Closes a toy's gearbox from above and holds the upper ends of its shafts and motor. 100,000 a year.

Datum: the base plate's top (z = 0), at the output shaft's axis; y toward the motor.
- Output shaft: 2 mm, turning, ends at z 21.9; the clip on it reaches z 18.3.
- Fixed 2 mm pins at y 12.25 and 24.25, also to z 21.9. Their gears end at z 12.4 and 15.45. The second is a crown gear, radius 8.85, that the motor's pinion pushes upward.
- Motor: axis z 11.3, y 40.25 to 65.25, 20.1 across, 15.1 over its flats, end bosses 6.1.
- Base posts, 5.5 mm, at (±10, -7.8) and (±10, 35), to z 21.9, for 2.6 mm screws.
- Dowels, 3 mm, 12.5 high, at (18.5, 13) and (-18.5, -3).
- Two 1.1 mm leads leave on the +x side at y 68.55.
- Sideways force on a pin: up to 7 N.

Three shaft ends have to find their holes blind, so the dowels must guide the cover first. They engage while it is still 12.5 mm up; the first pin meets its bore at 9.2 mm. One lug has a round 3.06 mm hole. The other has a slot with 0.4 mm either way, which takes up moulding shrinkage.

The cover is an injection-moulded PA6 box with 1.2 mm walls. Nylon is tough at that thickness and runs well on the steel shaft. The screw posts set its inside width of 26.4 mm.

Bosses hang from the roof, with a 2.2 mm bore for the turning shaft and 2.04 mm for the fixed pins. They also limit the lift of the two pins' gears to 0.2 or 0.3 mm. A short rib over the crown gear's rim, beside the motor, stops it tipping out of mesh.

More ribs hold the motor: they lie on its flats, and round its end bosses with 0.05 mm of play. The leads leave by an open notch in the rim, so they are laid in before closing.

CAD program (CadQuery, mm):

```python
"""Gear cover, in the toy's coordinates: the brief's datum lies here at x = 0, y = -21, z = 32.6."""

import math
import cadquery as cq

THIN = 1.6
RIB = 1.4
DRAFT = 1.0  # degrees on walls, half of it on ribs and bosses
CLEAR_D = 2.9
TURRET_Y = -21
SHAFT_D = 2
RUN_D = 2.2
MOTOR_PINION = (0.5, 8, 0.4)
CROWN_PINION, IDLER = (0.6, 10, 0.3), (0.6, 30, -0.3)
IDLER_PINION, OUTPUT = (0.7, 10, 0.3), (0.7, 25, -0.3)
IDLER_Y = TURRET_Y + OUTPUT[0] * (OUTPUT[1] + IDLER_PINION[1]) / 2
CROWN_Y = IDLER_Y + IDLER[0] * (IDLER[1] + CROWN_PINION[1]) / 2
BASE_Z = 31
CASE_TOP = 54.5
CASE_T = 1.2
CASE_X = 13.2
CASE_Y = (-32, 50)
COLLAR_TOP = 36
CASE_SCREWS = [(s * 10, y) for y in (-28.8, 14) for s in (1, -1)]
MOTOR_Y = CROWN_Y + 16
MOTOR_Z = 43.9
MOTOR_FLATS = 15.1
MOTOR_L = 25
MOTOR_BOSS = 6.1
CLUTCH_Z = COLLAR_TOP + 0.2
GEAR_W = 3
CLUTCH_SPRING = dict(wire=0.7, outer=4.4, active_coils=7, free_length=10.9, fitted_length=8)  # 6.9 N/mm, 20 N
SPRING_Z = CLUTCH_Z + 2 * GEAR_W
WASHER_Z, WASHER_T = SPRING_Z + CLUTCH_SPRING["fitted_length"], 0.3
CLIP_T = 0.4
CLIP_ZS = CLUTCH_Z - CLIP_T, WASHER_Z + WASHER_T  # one under the clutch disc and one over the spring
SLOT_L = 0.8
DOWELS = [(18.5, -8), (-18.5, -24)]
DOWEL_D = 3
DOWEL_PLAY = 0.06
NOTCH_Y, NOTCH_W, NOTCH_H = MOTOR_Y + MOTOR_L + 3.3, 3.2, 2.4  # the motor's leads lie in a fork of the base, and leave by an open notch in the cover's rim
PIN_Z = 34.5
PIN_L = 20
MESH_Z = 42.8
LEAN = math.tan(math.radians(DRAFT))


def post(at, d, length, lean=LEAN / 2):
    """A round post of diameter d at its tip, growing with its draft upward."""
    return cq.Workplane(obj=cq.Solid.makeCone(d / 2, d / 2 + length * lean, length, cq.Vector(*at)))


def block(xs, ys, tip, root, lean=LEAN / 2):
    """A rib or pocket, xs by ys at its tip, growing with its draft toward its root."""
    width, depth = xs[1] - xs[0], ys[1] - ys[0]
    growth = 2 * lean * abs(root - tip)
    return (
        cq.Workplane("XY", origin=(sum(xs) / 2, sum(ys) / 2, tip))
        .rect(width, depth)
        .workplane(offset=root - tip)
        .rect(width + growth, depth + growth)
        .loft(ruled=True)
    )


def span(middle, size):
    return middle - size / 2, middle + size / 2


def crown_reach(pinion):
    """How far the tips and the roots of a crown gear's teeth lie from its pinion's axis."""
    module, teeth, shift = pinion
    return module * (teeth / 2 + shift - 1), module * (teeth / 2 + shift + 1.1)


def bore(y, d, start, end, lead_in=0.25):
    return (
        cq.Workplane("XZ", origin=(0, y, 0))
        .polyline([(0, start), (d / 2 + lead_in, start), (d / 2, start + lead_in), (d / 2, end), (0, end)])
        .close()
        .revolve(360, (0, 0, 0), (0, 1, 0))
    )


CROWN_TOP = crown_reach(MOTOR_PINION)[1] + RIB
IDLER_W = 2.2
BASE_TOP, PIN_SEAT = BASE_Z + THIN, SHAFT_D + 0.04  # the gears' pins are shut in between base and cover


def motor_cradle(root):
    """Ribs that hold the motor by its two bearings and by its flats, from the base or from the cover."""
    flat = MOTOR_Z + math.copysign(MOTOR_FLATS / 2, root - MOTOR_Z)
    ends = []
    for y in (MOTOR_Y - 0.8, MOTOR_Y + MOTOR_L + 0.8):
        boss = cq.Workplane("XZ", origin=(0, y, MOTOR_Z)).circle((MOTOR_BOSS + 0.1) / 2).extrude(2, both=True)
        ends.append(block((-4.6, 4.6), span(y, RIB), MOTOR_Z, root).cut(boss))
    return ends + [block((-6, 6), span(MOTOR_Y + y, RIB), flat, root) for y in (4, 16)]


def locators(pair, d, depth):
    """A round hole at the first of two places, and at the second a slot that points at the first."""
    first, second = pair
    angle = math.degrees(math.atan2(first[1] - second[1], first[0] - second[0]))
    return (
        cq.Workplane("XY", origin=(0, 0, BASE_TOP))
        .moveTo(*first)
        .circle(d / 2)
        .moveTo(*second)
        .slot2D(SLOT_L + d, d, angle)
        .extrude(depth)
    )


def case_body(grow):
    return (
        block(span(0, 2 * (CASE_X + grow)), (CASE_Y[0] - grow, CASE_Y[1] + grow), CASE_TOP + grow, BASE_TOP - (0 if grow else 1), LEAN)
        .edges()
        .filter(lambda e: abs(e.tangentAt(0.5).z) > 0.9)
        .fillet(1.5 + grow)
    )


def wire_notch():
    return block((CASE_X - 1, CASE_X + 3), span(NOTCH_Y, NOTCH_W), BASE_TOP + NOTCH_H, BASE_TOP - 1, 3 * LEAN)


ears = (
    cq.Workplane("XY", origin=(0, 0, BASE_TOP))
    .pushPoints([(x - math.copysign(3, x), y) for x, y in DOWELS])
    .slot2D(6 + DOWEL_D + 3.5, DOWEL_D + 3.5)
    .extrude(THIN + 0.4)
)
cover = case_body(CASE_T).union(ears).cut(locators(DOWELS, DOWEL_D + DOWEL_PLAY, 3))
rims = [edge for hole in cover.faces("<Z").val().innerWires() for edge in hole.Edges()]
cover = cover.newObject(rims).chamfer(0.5)
cover = cover.cut(case_body(0)).cut(wire_notch())

over_crown = MOTOR_Z + CROWN_TOP + 0.2
for y, foot, d, lead_in in (
    (TURRET_Y, CLIP_ZS[1] + CLIP_T + 0.7, RUN_D, 0.9),
    (IDLER_Y, MESH_Z + IDLER_W + 0.3, PIN_SEAT, 0.5),
    (CROWN_Y, over_crown, PIN_SEAT, 0.5),
):
    cover = cover.union(post((0, y, foot), 3.4 + 2 * lead_in, CASE_TOP + 1 - foot))
    cover = cover.cut(bore(y, d, foot, PIN_Z + PIN_L + 0.3, lead_in))

cover = cover.union(block((-2, 2), span(CROWN_Y + 7.5, CASE_T), over_crown, CASE_TOP + 1))  # it keeps the crown from lifting off the motor's pinion
for rib in motor_cradle(CASE_TOP + 1):
    cover = cover.union(rib)

screw_holes = (
    cq.Workplane("XY", origin=(0, 0, CASE_TOP - 0.5))
    .pushPoints(CASE_SCREWS)
    .circle(CLEAR_D / 2)
    .extrude(3)
)

result = cover.cut(screw_holes)
```
